- A hood over the upright travel motor of a small welding robot; it keeps spatter and knocks off motor and encoder.
- Datum: motor axis x = 0, x pointing away from the welded column; deck surface z = 0; middle plane y = 0.
- Motor: 26 mm in diameter, top of the encoder at z = 75.5.
- It mounts on a block on the deck, 45 mm wide and 13 mm high, from x = -43.9 to 17.2. The block's sides have M3 threads at z = 7, x = -24.9, -3.9 and 4.2.
- A separate box closes the rear from x = 17.2 on.
- Towards the column, fixed knobs pass at x = -53.9, up to z = 14.
- On each side a screw head stands on the deck, from x = 13.6 to 20.6 and from 23 mm off the middle plane outward, up to z = 4.
- No load but knocks by hand.
- Yearly need: 100.

The hood is a cover, so sheet is enough: 1.52 mm 5052, which takes the 2 mm inside bend radius. One blank with four folds makes it. The first turns a lip down at the top's rear edge; two turn the sides back from a sloping front into a deep U, closed over a mandrel; the last lays the top over the motor.

The sides stand 45.5 mm apart inside, to slip over the block, and their six M3 holes meet its threads. The block is 45 mm wide, and with the sides 45 mm apart too, some 0.08 mm of powder on each inner face would leave only 44.8 mm. Now 45.3 mm is left, and the six screws draw the sides in.

The top is 78 mm above the deck and leaves 1 mm over the encoder. Held only at its fold, it would need more: a knock of 100 N on its rear edge, 34 mm behind, would bend it 1.4 mm at the encoder and strain the fold to 220 MPa, past the 190 MPa or so at which 5052-H32 yields. So its edges are TIG welded to both sides ahead of coating, which also ties the tall sides together without spacers.

Welding can soften the sheet until it yields at some 65 MPa, and a flat rear edge would see about 150 MPa between the sides. Hence the lip, 8 mm deep and 2.4 mm behind the encoder. With 12 mm of the top it has a section modulus of 24 mm³, so the knock's 100 x 45.5 / 4 = 1,140 N mm strain it to about 50 MPa, and it bends less than 0.1 mm.

At its fold the top is 41.1 mm wide, to clear the folds of the sides. So narrow all the way, it would let spatter fall through a 2.2 mm slot along each side. Behind the fold it is therefore cut 45 mm wide, and the welds fill the 0.25 mm at each edge. They also fill the gap at each end of the fold, some 8 mm long and up to 3.7 mm wide where the side's corner is cut back, which the model shows open; a copper bar held inside backs the weld there. The rear edge stops 0.2 mm short of the box, so the welds are dressed flush there. Black powder coat finishes it.

CAD program (OpenSCAD, mm):

```openscad
// Upper bracket. In this program the motor's axis is at x = -2.15 and the deck's surface at z = 74.

$fn = 96;

PLATE_Z = 58;
PLATE_T = 16;
DECK_TOP = PLATE_Z + PLATE_T;
HOOD_X = [-46, 15];
HOOD_W = 45;
HOOD_PLAY = 0.5;  // between block and sides, for the coat; the screws draw the sides in
HOOD_TOP = 152;
HOOD_TOP_X = -22;
HOOD_FOOT = [-48, 89];
HOOD_LIP = 8;  // stiffens the top's rear edge, which welding softens
HOOD_SCREW_X = [-27, -6, 2];
HOOD_SCREW_Z = 81;
SHEET = 1.52;
BEND_R = 2;
CLEARANCE = 3.4;  // M3
EPS = 0.01;

half = (HOOD_W + HOOD_PLAY) / 2 + SHEET;
rear = HOOD_X[1] - 0.2;
bend = BEND_R + SHEET;

rise = [HOOD_TOP_X, HOOD_TOP] - HOOD_FOOT;
length = norm(rise);
slope = atan2(rise[1], rise[0]);
inner_corner = SHEET * tan(slope / 2);

// A point (x, z) from its distance up the hood's slanting face and its depth into the hood.
function on_slope(up, inward) =
    HOOD_FOOT + (up * rise + inward * [rise[1], -rise[0]]) / length;

function point(c) = [c[0], c[1]];
function unit(v) = v / norm(v);

// Points of an arc with radius r that rounds corner q between p and s.
function arc(p, q, s, r) =
    let (
        a = unit(p - q),
        b = unit(s - q),
        h = acos(a * b) / 2,
        centre = q + unit(a + b) * r / sin(h),
        from = q + a * r / tan(h) - centre,
        start = atan2(from[1], from[0]),
        turn = sign(cross(q - p, s - q)) * (180 - 2 * h),
        n = ceil($fn * abs(turn) / 360)
    )
    [for (i = [0:n]) centre + r * [cos(start + turn * i / n), sin(start + turn * i / n)]];

// A polygon through corners [a, b], or [a, b, radius] where they are rounded.
module outline(corners) {
    n = len(corners);
    polygon([
        for (i = [0:n - 1])
            let (c = corners[i])
            each len(c) > 2
                ? arc(point(corners[(i + n - 1) % n]), point(c), point(corners[(i + 1) % n]), c[2])
                : [c]
    ]);
}

// The profile lies in x and z.
module along_y(y0, y1) {
    translate([0, y1, 0])
        rotate([90, 0, 0])
            linear_extrude(y1 - y0)
                children();
}

// Section of a folded channel, its web at top: outside sizes, in y and z.
module channel(half, top, bottom, t) {
    outline([
        [half, bottom], [half, top, BEND_R + t], [-half, top, BEND_R + t], [-half, bottom],
        [t - half, bottom], [t - half, top - t, BEND_R], [half - t, top - t, BEND_R], [half - t, bottom]
    ]);
}

module slanting_face() {
    translate([HOOD_FOOT[0], 0, HOOD_FOOT[1]])
        rotate([0, -slope, 0])
            rotate([90, 0, 90])
                linear_extrude(length - 4)
                    channel(half, 0, -bend - 0.5, SHEET);
}

module side() {
    along_y(half - SHEET, half)
        outline([
            on_slope(0, bend), on_slope(length - 4, bend), on_slope(length - 4, bend + 1),
            [HOOD_TOP_X + 5, HOOD_TOP], [rear, HOOD_TOP, bend],
            [rear, DECK_TOP + 5], [rear - 5, DECK_TOP + 5, 2], [rear - 5, DECK_TOP + 0.5],
            [HOOD_FOOT[0] + 3, DECK_TOP + 0.5]
        ]);
}

// the top's fold, which clears the folds of the sides; weld fills the gap at each end
module top_fold() {
    along_y(bend + 0.2 - half, half - bend - 0.2)
        outline([
            on_slope(length - 5, 0), [HOOD_TOP_X, HOOD_TOP, bend],
            [HOOD_TOP_X + 6, HOOD_TOP], [HOOD_TOP_X + 6, HOOD_TOP - SHEET],
            [HOOD_TOP_X + inner_corner, HOOD_TOP - SHEET, BEND_R], on_slope(length - 5, SHEET)
        ]);
}

// the top behind its fold, with its lip: cut as wide as the block, and drawn with the welds that join it to the sides
module top() {
    along_y(SHEET - half - EPS, half - SHEET + EPS)
        outline([
            [HOOD_TOP_X + 5, HOOD_TOP], [rear, HOOD_TOP, bend],
            [rear, HOOD_TOP - HOOD_LIP], [rear - SHEET, HOOD_TOP - HOOD_LIP],
            [rear - SHEET, HOOD_TOP - SHEET, BEND_R], [HOOD_TOP_X + 5, HOOD_TOP - SHEET]
        ]);
}

// Clearance holes through both sides.
module screw_holes() {
    for (x = HOOD_SCREW_X)
        translate([x, 0, HOOD_SCREW_Z])
            rotate([90, 0, 0])
                cylinder(d = CLEARANCE, h = 2 * half + 2, center = true);
}

difference() {
    union() {
        slanting_face();
        for (m = [0, 1])
            mirror([0, m, 0])
                side();
        top_fold();
        top();
    }
    screw_holes();
}
```
